A motor standing on a coolant tank is cooled by a fan on its upper end. The part wanted here guards that fan and sends its air down along the motor's fins.

Datum: motor axis, and the joint face under the end shield, z = 0, up.
- Fan: 116 mm across, z = 8 to 35, 3,450 rpm.
- Two lugs with M4 threads facing outward along x, at z = 7. At their feet they reach x = ±67.1 mm.
- Fin pads at y = ±67.0 mm, from z = -15 to 0, locate it the other way. The other fins stay within 66.5 mm.
- The end shield is 113 mm square with 26.5 mm corner radii. Four screw ears stand out of its sides, to x = ±59 mm. The air slot round it should be even and under 12 mm.
- Air enters from above. No finger may reach the fan.
- Ceiling at z = 60. Coolant splashes.
- 20,000 a year.

This is a thin box with one open side, so I draw it from 0.8 mm DC01, which takes a draw of this depth and is cheap. Paint keeps splashes from rusting it.

It is 136 mm square outside and 134.4 mm inside, so it slips over the lugs with 0.1 mm a side and over the fin pads with 0.2 mm. The 38 mm corners run parallel to the end shield's, which keeps the air slot at 10.7 mm round sides and corners, and they are easy to draw. Only the end shield's four screw ears narrow it, to 8.2 mm, and the two lugs interrupt it.

The cover is 53 mm deep. It starts 11 mm below the joint face, where the pads locate it and the air is already turned along the fins, and ends at z = 42, leaving 6 mm between fan and grille. The grille has 161 square holes of 5 mm on a 7 mm pitch, about 4,000 mm² of opening that a finger can't enter. Two opposite sides have a 4.5 mm hole each for a screw.

The model, in build123d:

```python
"""Fan cover. Here z = 0 is its open edge, 11 mm below the joint face, and +z is up.

COVER_Z and COVER_SCREW_Z are heights above the tank's top, which lies 158 mm below the joint face.
"""

import math
from build123d import *

COVER_W, COVER_R, COVER_EDGE, COVER_T, COVER_Z, COVER_L = 136, 38, 6, 0.8, 147, 53
COVER_SCREW_Z = 165
GRILLE_D, GRILLE_HOLE, GRILLE_PITCH = 105, 5, 7
SUB = Mode.SUBTRACT
GRILLE = [(i * GRILLE_PITCH, j * GRILLE_PITCH) for i in range(-8, 9) for j in range(-8, 9) if math.hypot(i, j) * GRILLE_PITCH < (GRILLE_D - GRILLE_HOLE) / 2]


def cover_form(inset, beyond=0):
    with BuildPart() as form:
        with BuildSketch(Plane.XY.offset(-beyond)):
            RectangleRounded(COVER_W - 2 * inset, COVER_W - 2 * inset, COVER_R - inset)
        extrude(amount=COVER_L - inset + beyond)
        fillet(form.edges().group_by(Axis.Z)[-1], COVER_EDGE - inset)
    return form.part


with BuildPart() as cover:
    add(cover_form(0))
    add(cover_form(COVER_T), mode=SUB)
    with BuildSketch(Plane.XY.offset(COVER_L)):
        with Locations(GRILLE):
            Rectangle(GRILLE_HOLE, GRILLE_HOLE)
    extrude(amount=-COVER_T, mode=SUB)
    with Locations(Pos(Z=COVER_SCREW_Z - COVER_Z) * Rot(Y=90)):
        Hole(2.25)

result = cover.part
```
